This is the tube of a single-acting lift cylinder in an indoor pallet stacker, which needs 400 a year. A 47 mm piston runs in it for 1,250 mm; its seal measures 47.9 mm when free. Oil works at 11 MPa and is limited to 12.5; each cylinder is tested at 19. From the foot's shoulder at 0, where the joint must be oil-tight, the tube reaches to the seat of a head at 1,366 mm. The head has a 47.5 mm throat, through which piston and seal are pushed in from above. At full stroke the piston stops against the head and pulls the tube with 21.7 kN. Foot and head will be made to suit the tube's outside, which must pass a 62 mm hole in a mast plate with a rubber ring round it.

Honed cylinder tube already has the bore that a seal needs, so the barrel is sawn from it: 47 mm inside, 55 mm outside, 1,366 mm long, in weldable S355.

At 12.5 MPa the 4 mm wall sees 80 MPa at the bore, and about 120 MPa in the test. The pull at full stroke adds little: 21.7 kN on 641 mm² is 34 MPa. The outside leaves 3.5 mm all round in the plate's hole for the rubber.

The foot end stays square, for a butt weld through the whole wall.

The seal comes in through the head, and a sharp tube edge would cut it. The mouth is therefore ground out to 47.9 mm and narrows at 15° over 1.7 mm. It is wider than the 47.5 mm throat above it, so the throat covers the edge and the seal meets only the cone.

CAD program (FreeCAD, mm):

```python
"""Barrel. It is drawn where it stands in the truck: z = 0 is the floor, and the foot's shoulder lies at z = 140."""

from math import radians, tan

import FreeCAD as App
import Part
from FreeCAD import Vector

LEG_TOP = 80
BARREL_D = 55
BARREL_BORE = 47
LEAD_ANGLE = 15
BARREL_MOUTH = 47.9
BASE_H = 60
COLLAR_Z = 1496
COLLAR_SOCKET = 10


def spun(points):
    """Revolves corners (diameter, z) about z."""
    corners = [Vector(d / 2, 0, z) for d, z in points]
    face = Part.Face(Part.makePolygon(corners + corners[:1]))
    return face.revolve(Vector(0, 0, 0), Vector(0, 0, 1), 360)


def lead_in(small, large):
    return (large - small) / 2 / tan(radians(LEAD_ANGLE))


def make_barrel():
    low, top = LEG_TOP + BASE_H, COLLAR_Z + COLLAR_SOCKET
    return spun([(BARREL_BORE, low), (BARREL_D, low), (BARREL_D, top), (BARREL_MOUTH, top), (BARREL_BORE, top - lead_in(BARREL_BORE, BARREL_MOUTH))])


result = make_barrel()
Part.show(result)
```
